At each rear corner of a robot's frame, a back plate and the return flange of a side plate meet edge to edge, and this part joins them from inside. Measured from the vehicle's centreline, the back plate ends at 289 mm and the flange starts at 290; both are 5 mm thick, with their inner faces level. The flange has two 6.6 mm holes for M6 screws, 302 mm out and 50 and 190 mm above the floor, and its inside bend begins at 310 mm. A floor plate's top at 35 mm and a shelf's underside at 202 mm limit the height. It has to keep the seam shut when the corner is knocked, on wet floors. Yearly need: 180.

The seam needs a backing that is fixed to one plate and takes screws from the other. A flat strip of S235 does both: it is welded to the back plate along its inner edge, and the flange is screwed to it from outside.

It is 40 mm wide, from 270 to 310 mm. That puts 19 mm behind the back plate and 20 mm behind the flange, and stops just where the flange's bend begins, so the strip lies flat. Its height of 165 mm leaves 1 mm to the floor plate and 1 mm to the shelf.

At 8 mm thick it can be tapped M6 directly. A 12 mm screw through the 5 mm flange engages 7 mm of thread, and no loose nut is needed in a closed corner. Laser cutting gives the outline; the two holes are drilled and tapped.

The model, in build123d:

```python
"""Tub lug, drawn lying flat: x runs out from the vehicle's centreline, y up from the floor, and z inward from the plates' inner faces."""

from build123d import *

CUT = Mode.SUBTRACT
HALF = 320
TUB_T = 5
LUG_T = 8
TUB_SEAM_X, TUB_SCREW_X, TUB_SCREW_Z = 290, 302, (50, 190)
BASE_Z = (20, 35)
SHELF_Z = (202, 222)
INSIDE = HALF - TUB_T


def span(pair):
    return pair[1] - pair[0]


def middle(pair):
    return sum(pair) / 2


def window(u, v, r=0, mode=CUT):
    """In the open sketch: a rectangle over the spans u and v."""
    with Locations((middle(u), middle(v))):
        RectangleRounded(span(u), span(v), r, mode=mode) if r else Rectangle(span(u), span(v), mode=mode)


def holes(d, points):
    """In the open sketch: round holes."""
    with Locations(*points):
        Circle(d / 2, mode=CUT)


with BuildPart() as part:
    with BuildSketch():
        window((TUB_SEAM_X - 20, INSIDE - 5), (BASE_Z[1] + 1, SHELF_Z[0] - 1), mode=Mode.ADD)
        holes(6, [(TUB_SCREW_X, z) for z in TUB_SCREW_Z])
    extrude(amount=LUG_T)

result = part.part
```
